Body of a dosing unit that users lift on and off a titrator. x runs from the middle, y from the instrument's front, z from the bench.

- Slides on a deck at z 122 that is 151 mm wide; rear limit y 288.
- Before the deck the titrator's head rises to z 172. Its panel leans back 30 degrees from a nose at y 0, z 53. Its back slopes from y 77.9 at the top to y 164.5 at the deck.
- Four studs with 10 mm heads stand on the deck at (±63, 178) and (±63, 232), up to z 131.2. The unit comes down 16 mm behind its place, with the heads in keyholes of its steel plate, and slides forward.
- Cylinder seat, 44 mm across, at (0, 124) on z 192, with three M3 screws on a 16.5 mm radius and a 22 mm steel tube below. The tube takes all piston force.
- Valve body with a 15 mm spigot at (-53, 157), seated on z 155. Two M3 screws hold it from below, 10.5 mm to the left and right of its axis.
- Bottle insert 108.6 x 102.6 at (0, 232.5) on z 131.5; a full bottle weighs 1.6 kg. Two M3 screws at (±34, 250) hold the insert, and an RFID tag, 25 mm across and 1 mm thick, lies under it at (0, 258).
- A steel plate, top at z 128.5, closes it below, with screws at (±36, 172) and (±65, 194).
- Two 14 x 100 test tubes stand on that plate at (±11, 170). A dosing tip, 6.4 mm across, parks in either.
- A 22 mm latch button springs out at the left wall, y 151, z 140.
- Leaking reagents. 1,500 a year.

With the piston's force led past it, this body only locates things, carries the bottle and resists reagents. Moulded polypropylene does that.

Deck and shoulders are 3 mm thick, 2.5 mm at the least. The tower's front is 3 mm, and its sides are 2 mm below the well's floor; so is the well's wall toward the hollow behind the front. At that floor the tower is 3.9 mm thick beside the well, 3.7 mm behind it and 5.8 mm at the two rear corners, and about as much where the hollow ends at either side; there the part cools slowest and may show sink marks. The tower's well is 45.4 mm across at its floor, 0.7 mm clear of the seat all round. A 22.6 mm hole lets the steel tube through without touching.

Behind the tower an ear reaches out at z 279 as a small tray. Its two 6.5 mm holes hold the tip in the test tubes, which pass the deck in 14.4 mm holes. Under the ear the deck falls toward the bottle's seat, but only by 0.6 degrees, or 0.3 mm. That leads a spill away; single drops stand there until they are wiped off. What reaches the tubes' holes can seep through the 0.2 mm gap onto the steel plate. Each tube must therefore get an FKM O-ring of 2 mm cord, pushed down onto the deck, which covers the gap.

The mould opens upward. Only the space under the ear and the 23 mm latch notch in the left wall need slides. Four cored bosses take the plate's tapping screws.

The model, in FreeCAD:

```python
"""Carrier."""

import FreeCAD as App
import Part
from FreeCAD import Vector
from math import cos, radians, sin, tan

HALF, NOSE_Z, DECK_Z, BAND_Z = 76.5, 53, 122, 107  # the titrator's housing
TILT = 30  # of the head's panel from upright; the head's back slope stands square to it
WALL = 3
DRAFT = 0.6
SEAM = 0.2
HEAD_FOOT_Z = 18
HEAD_TOP_Z, HEAD_LENGTH = 172, 142
BOSS_D = {2.9: 6.5, 3.5: 7.5}  # bosses and pilot holes by tapping screw
PILOT_D = {2.9: 2.3, 3.5: 2.8}
CLEAR_D = {3: 3.4, 4: 4.5, 3.5: 4}
AXIS_Y = 124
THRUST_D = 22
VALVE_AT = (-53, 157)
BUTTON_D = 22
BUTTON_NOTCH_D = 23
BUTTON_T = 3.5
BUTTON_AT = (151, 140)
BUTTON_X = -75
WALL_RAMP = (5, 2.3)
STUDS = [(x, y) for x in (-63, 63) for y in (178, 232)]
STUD_D = 10
TAG_Y = 258
TAG_D = 25
TAG_T = 1
UNIT_REAR_Y, UNIT_DECK_Z, UNIT_RIM_Z, UNIT_RIM_Y, UNIT_LIP_Y, UNIT_GAP_HALF = 287.5, 155, 172, (213, 222), 110, 30
SHOULDER_R, SEAM_STEP, EAR_LID_H = 4, 0.4, 2  # shoulders and the ear's rim stand back by a step at their seams
SEAT_XS = (-54.5, 54.5)
SEAT_YS = (181, 284)
SEAT_R = 26
SEAT_Z = 131.5
HOLDER_SCREWS = [(-34, 250), (34, 250)]
TOWER_HALF, TOWER_TOP_Z, TOWER_SIDE_Y, TOWER_FLOOR_Z, TOWER_WELL_R = 27, 294, 134, 192, 22.7
TOWER_WALL, SILL_Z = 2, 150
EAR_Y, EAR_R, EAR_Z, EAR_WALL, COVE = 180, 18, 279, 2, ((134, 258), (139, 270), (147, 278))
LABEL_HALF, LABEL_TOP, LABEL_DEPTH, LABEL_R = 19, 189, 0.4, 4.5
DRIP_TUBES = [(-11, 170), (11, 170)]
DRIP_D = 14
TIP_HOLE_D = 6.5
UNIT_PLATE_HALF = 71.8
UNIT_PLATE_T = 3
UNIT_PLATE_Z = 125.5
UNIT_SLIDE = 16
KEYHOLE_OVERRUN = 0.5
RIB_T, GUIDE_RIB_YS, STUD_PLAY = 2, (166, 184), 0.5  # ribs lead the studs' heads, and stop them over the keyholes
UNIT_PLATE_SCREWS = [(-36, 172), (36, 172), (-65, 194), (65, 194)]
CUP_SCREW_R = 16.5
CUP_SCREWS = [(CUP_SCREW_R * cos(radians(a)), CUP_SCREW_R * sin(radians(a))) for a in (30, 150, 270)]
VALVE_SPIGOT = (15, 3)
VALVE_SCREW_X = 10.5
FAR = 400
FLAT = App.Placement()
SIDE = App.Placement(Vector(0, 0, 0), App.Rotation(Vector(1, 1, 1), 120))  # y and z as drawn, heights along x
PANEL = App.Placement(Vector(0, 0, NOSE_Z), App.Rotation(Vector(1, 0, 0), 90 - TILT))
REAR = App.Placement(Vector(0, 0, 0), App.Rotation(Vector(1, 0, 0), 90))  # x and z as drawn, heights toward the front


def lean(height, angle=DRAFT):
    return abs(height) * tan(radians(angle))


def both(half):
    return (-half, half)


def around(middle, size):
    return (middle - size / 2, middle + size / 2)


def grown(span, by):
    return (span[0] - by, span[1] + by)


def shifted(points, by):
    return [(x + by[0], y + by[1]) for x, y in points]


def rectangle(xs, ys, z=0, radii=(0, 0)):
    """A rectangular wire; radii are those of its front and rear corners."""
    front, rear = radii
    corners = []
    for x, y, r, turn in (
        (xs[0] + front, ys[0] + front, front, 180),
        (xs[1] - front, ys[0] + front, front, 270),
        (xs[1] - rear, ys[1] - rear, rear, 0),
        (xs[0] + rear, ys[1] - rear, rear, 90),
    ):
        angles = [radians(turn + a) for a in (0, 45, 90)]
        corners.append((r, [Vector(x + r * cos(a), y + r * sin(a), z) for a in angles]))
    edges = []
    for i, (r, points) in enumerate(corners):
        edges.append(Part.makeLine(corners[i - 1][1][2], points[0]))
        if r:
            edges.append(Part.Arc(*points).toShape())
    return Part.Wire(edges)


def loft(wires):
    return Part.makeLoft(wires, True, True)


def block(xs, ys, zs, radii=(0, 0), draft=0, on=FLAT):
    """A rectangle at zs[0], carried to zs[1]; draft narrows it on the way."""
    base = rectangle(xs, ys, zs[0], radii)
    if draft:
        less = lean(zs[1] - zs[0], draft)
        solid = loft([base, rectangle(grown(xs, -less), grown(ys, -less), zs[1], [r and r - less for r in radii])])
    else:
        solid = Part.Face(base).extrude(Vector(0, 0, zs[1] - zs[0]))
    return solid.transformed(on.toMatrix())


def rounds(places, d, zs, draft=0, on=FLAT):
    """Pins, bosses or holes of diameter d at zs[0], carried to zs[1]; draft narrows them on the way."""
    height = abs(zs[1] - zs[0])
    radii = (d / 2, d / 2 - lean(height, draft))[::1 if zs[1] > zs[0] else -1]
    solids = []
    for x, y in places:
        foot = Vector(x, y, min(zs))
        solid = Part.makeCone(*radii, height, foot) if draft else Part.makeCylinder(d / 2, height, foot)
        solids.append(solid.transformed(on.toMatrix()))
    return solids


def prism(points, span, on=SIDE):
    """A polygon carried across span; on the side plane its points are (y, z) and span is in x."""
    outline = Part.makePolygon([Vector(x, y, span[0]) for x, y in [*points, points[0]]])
    return Part.Face(outline).extrude(Vector(0, 0, span[1] - span[0])).transformed(on.toMatrix())


def head_point(up, deep):
    """(y, z) of a point that lies up the panel from the nose, and deep behind it."""
    s, c = sin(radians(TILT)), cos(radians(TILT))
    return (up * s + deep * c, NOSE_Z + up * c - deep * s)


def on_face(deep, z):
    """(y, z) at height z on a plane parallel to the panel."""
    return (deep / cos(radians(TILT)) + (z - NOSE_Z) * tan(radians(TILT)), z)


def on_slope(up, z):
    """(y, z) at height z on a plane square to the panel."""
    return (up / sin(radians(TILT)) - (z - NOSE_Z) / tan(radians(TILT)), z)


def half_at(z):
    return HALF - (z - HEAD_FOOT_Z) * tan(radians(DRAFT))


def between_sides(inset):
    """What lies between the titrator's drafted sides."""
    return prism([(way * (half_at(z) - inset), z) for way, z in ((-1, 0), (1, 0), (1, FAR), (-1, FAR))], both(FAR), REAR)


UNIT_SLOPE = HEAD_LENGTH + SEAM
UNIT_PLATE_TOP = UNIT_PLATE_Z + UNIT_PLATE_T


def tower_half(z):
    return TOWER_HALF - (z - UNIT_DECK_Z) * tan(radians(0.55))


def tower_back(inset):
    """The tower's round back, up into the ear."""
    foot = UNIT_DECK_Z - WALL
    radii = [tower_half(z) - inset - 0.2 for z in (foot, EAR_Z)]
    return Part.makeCone(*radii, EAR_Z - foot, Vector(0, AXIS_Y, foot))


def ear_plan(z, inset, front):
    rear = EAR_Y + tower_half(z) - tower_half(EAR_Z) - inset
    return rectangle(both(tower_half(z) - inset), (front, rear), z, (0, EAR_R - inset))


def tower_well(wall, floor):
    """The well in which the cylinder and its seat stand, or its outside."""
    return rounds([(0, AXIS_Y)], 2 * (TOWER_WELL_R + wall), (TOWER_FLOOR_Z - floor, TOWER_TOP_Z + 1), -0.55)[0]


def bottle_seat(wall):
    """The bottle's seat, open toward the rear between the shoulders; or its outside."""
    zs = (SEAT_Z - wall, UNIT_RIM_Z + 1)
    seat = block(grown(SEAT_XS, wall), grown(SEAT_YS, wall), zs, (SEAT_R + wall, 0), -DRAFT)
    gap = prism([(way * (UNIT_GAP_HALF + wall + lean(z - SILL_Z + wall, 5)), z) for way, z in ((-1, SILL_Z - wall), (1, SILL_Z - wall), (1, UNIT_RIM_Z + 1), (-1, UNIT_RIM_Z + 1))], (-FAR, -UNIT_RIM_Y[1]), REAR)
    return seat.fuse(gap)


def tray_top(inset):
    rim, deck = UNIT_RIM_Z - inset, UNIT_DECK_Z - inset
    return [(UNIT_REAR_Y - inset - lean(rim - DECK_Z), rim), (UNIT_RIM_Y[1] + inset * 0.6, rim), (UNIT_RIM_Y[0] + inset * 0.6, deck)]


def carrier_sole():
    """The carrier's underside in side view, from the tower's toe to the rear."""
    toe = HEAD_TOP_Z + SEAM
    return [on_face(0, toe), on_slope(UNIT_SLOPE, toe), on_slope(UNIT_SLOPE, DECK_Z), (FAR, DECK_Z)]


def below_ear():
    """The space behind the tower's sides, up to the ear's underside."""
    cove = [Vector(-FAR, y, z) for y, z in COVE]
    rest = [Vector(-FAR, y, z) for y, z in ((EAR_Y + 1, EAR_Z), (FAR, EAR_Z), (FAR, DECK_Z), (TOWER_SIDE_Y, DECK_Z))]
    outline = Part.Wire([Part.Arc(*cove).toShape(), *Part.makePolygon([cove[-1], *rest, cove[0]]).Edges])
    return Part.Face(outline).extrude(Vector(2 * FAR, 0, 0))


def drain(y):
    """Under the ear the deck falls toward the bottle's seat."""
    return (y, UNIT_DECK_Z - lean(y - TOWER_SIDE_Y))


def carrier_body():
    body = prism([(UNIT_LIP_Y, DECK_Z), (UNIT_REAR_Y, DECK_Z), *tray_top(0), (UNIT_LIP_Y, UNIT_DECK_Z)], both(FAR))
    shoulder = Vector(0, UNIT_RIM_Y[1], UNIT_RIM_Z)
    body = body.makeFillet(SHOULDER_R, [e for e in body.Edges if (e.CenterOfMass - shoulder).Length < 0.01])
    sides = [(half_at(z) - step, z) for z, step in ((0, 0), (UNIT_DECK_Z, 0), (UNIT_DECK_Z, SEAM_STEP), (FAR, SEAM_STEP))]
    body = body.common(prism(sides + [(-x, z) for x, z in sides[::-1]], both(FAR), REAR))
    body = body.cut(bottle_seat(0))
    body = body.cut(prism([drain(TOWER_SIDE_Y), drain(UNIT_RIM_Y[0]), (UNIT_RIM_Y[0], UNIT_DECK_Z + 1), (TOWER_SIDE_Y, UNIT_DECK_Z + 1)], both(TOWER_HALF + 1.5)))
    # the tower with the ear that parks the tip, on its cove
    tower = loft([ear_plan(z, 0, 60) for z in (UNIT_DECK_Z - WALL, TOWER_TOP_Z)])
    tower = tower.cut(below_ear()).fuse(tower_back(0))
    body = body.fuse(tower)
    body = body.common(prism([*carrier_sole(), (FAR, FAR), on_face(0, FAR)], both(FAR)))
    return body.removeSplitter()


def carrier_room():
    room = prism([(60, BAND_Z), (UNIT_REAR_Y - WALL + lean(DECK_Z - BAND_Z), BAND_Z), *tray_top(WALL), (60, UNIT_DECK_Z - WALL)], both(FAR))
    room = room.common(between_sides(WALL))
    room = room.cut(bottle_seat(WALL))
    tower = loft([rectangle(both(tower_half(z) - TOWER_WALL), (60, TOWER_SIDE_Y - TOWER_WALL), z) for z in (UNIT_DECK_Z - WALL, TOWER_TOP_Z)])
    tower = tower.fuse(tower_back(TOWER_WALL))
    tower = tower.cut(block(both(FAR), (AXIS_Y - 12.5, FAR), (TOWER_FLOOR_Z - WALL, FAR), draft=-DRAFT))
    tower = tower.cut(tower_well(TOWER_WALL, WALL))
    tower = tower.common(prism([on_face(WALL, 0), (FAR, 0), (FAR, FAR), on_face(WALL, FAR)], both(FAR)))
    tubes = rounds(DRIP_TUBES, DRIP_D + 0.4, (UNIT_DECK_Z - WALL, UNIT_DECK_Z))
    inside, notch, (long, deep) = WALL - half_at(BUTTON_AT[1]), PANEL.inverse().multVec(Vector(0, *BUTTON_AT)).z, WALL_RAMP
    ramp = [(inside + deep * k, UNIT_SLOPE + long * (1 + k)) for k in (-1.1, 0.2)]
    edge = prism([*ramp, (ramp[1][0], ramp[0][1])], (notch, notch + UNIT_SLIDE + BUTTON_D / 2), PANEL)  # inside the left wall's edge, before the notch
    return room.multiFuse([tower, *tubes, edge]).removeSplitter()


under = UNIT_DECK_Z - WALL
carrier = carrier_body().cut(carrier_room())
carrier = carrier.cut(tower_well(0, 0))

# two ribs carry the tower's sides down to the slanted underside
ribs = []
above_sole = prism([*carrier_sole(), (FAR, FAR), (0, FAR)], both(FAR))
for way in (-1, 1):
    rib = block(around(way * (TOWER_HALF + 0.5), WALL), (UNIT_LIP_Y, SEAT_YS[0] - 1), (under, UNIT_PLATE_TOP), draft=DRAFT)
    ribs.append(rib.common(above_sole))
for x, y in STUDS[1::2]:  # a guide beside each front stud and a stop before each rear one; the bottle's seat guides those
    way, guide, stop = x / abs(x), abs(x) - STUD_D / 2 - STUD_PLAY, y - STUD_D / 2 - UNIT_SLIDE - KEYHOLE_OVERRUN
    ribs.append(block(around(way * (guide - RIB_T / 2), RIB_T), GUIDE_RIB_YS, (UNIT_PLATE_TOP, under), draft=-DRAFT))
    ribs.append(block(sorted((way * (guide - 1), way * (UNIT_PLATE_HALF + 1))), (stop - RIB_T, stop), (UNIT_PLATE_TOP, under), draft=-DRAFT))

# cored bosses for tapping screws
bosses = rounds(UNIT_PLATE_SCREWS, BOSS_D[3.5], (UNIT_PLATE_TOP, under), -DRAFT)
carrier = carrier.multiFuse(ribs + bosses).removeSplitter()
carrier = carrier.cut(rounds(UNIT_PLATE_SCREWS, PILOT_D[3.5], (UNIT_PLATE_TOP, under), 0.55))

# seam under the ear's rim
seam = block(both(FAR), (AXIS_Y, FAR), (TOWER_TOP_Z - EAR_LID_H, TOWER_TOP_Z))
seam = seam.cut(loft([ear_plan(z, SEAM_STEP, AXIS_Y) for z in (TOWER_TOP_Z - EAR_LID_H, TOWER_TOP_Z)]))
carrier = carrier.cut(seam)

# tray in the ear
tray = loft([ear_plan(z, EAR_WALL + lean(TOWER_TOP_Z - z, 1.2), on_face(0, TOWER_TOP_Z)[0] + 1) for z in (COVE[1][1], TOWER_TOP_Z)])
tray = tray.common(prism([(TOWER_SIDE_Y + 3, COVE[1][1] + 2), (COVE[2][0] - 1, COVE[2][1] + WALL), (EAR_Y, EAR_Z + WALL), (EAR_Y, FAR), (TOWER_SIDE_Y + 3, FAR)], both(FAR)))
tray = tray.cut(rounds([(0, AXIS_Y)], 2 * (TOWER_WELL_R + 3), (TOWER_TOP_Z, COVE[1][1]), -DRAFT)[0])
carrier = carrier.cut(tray)
carrier = carrier.cut(rounds(DRIP_TUBES, TIP_HOLE_D, (EAR_Z - 1, EAR_Z + WALL + 1), -DRAFT))

# label field
label = block(both(LABEL_HALF), (60, head_point(LABEL_TOP, 0)[0]), (HEAD_TOP_Z, TOWER_TOP_Z), (LABEL_R, LABEL_R), -DRAFT)
label = label.common(block(both(FAR), (0, FAR), (-LABEL_DEPTH, 1), on=PANEL))
carrier = carrier.cut(label)

holes = [
    *rounds([(0, AXIS_Y)], THRUST_D + 0.6, (TOWER_FLOOR_Z - WALL, TOWER_FLOOR_Z)),
    *rounds(shifted(CUP_SCREWS, (0, AXIS_Y)), CLEAR_D[3], (TOWER_FLOOR_Z - WALL, TOWER_FLOOR_Z)),
    *rounds([VALVE_AT], VALVE_SPIGOT[0] + 0.2, (under, UNIT_DECK_Z)),
    *rounds(shifted([(-VALVE_SCREW_X, 0), (VALVE_SCREW_X, 0)], VALVE_AT), CLEAR_D[3], (under, UNIT_DECK_Z)),
    *rounds(HOLDER_SCREWS, CLEAR_D[3], (UNIT_PLATE_TOP, SEAT_Z)),
    *rounds([(0, TAG_Y)], TAG_D + 0.4, (SEAT_Z - TAG_T, SEAT_Z)),
    *rounds([BUTTON_AT], BUTTON_NOTCH_D, (-HALF, BUTTON_X + BUTTON_T), on=SIDE),
]
carrier = carrier.cut(holes)

result = carrier.removeSplitter()
Part.show(result)
```
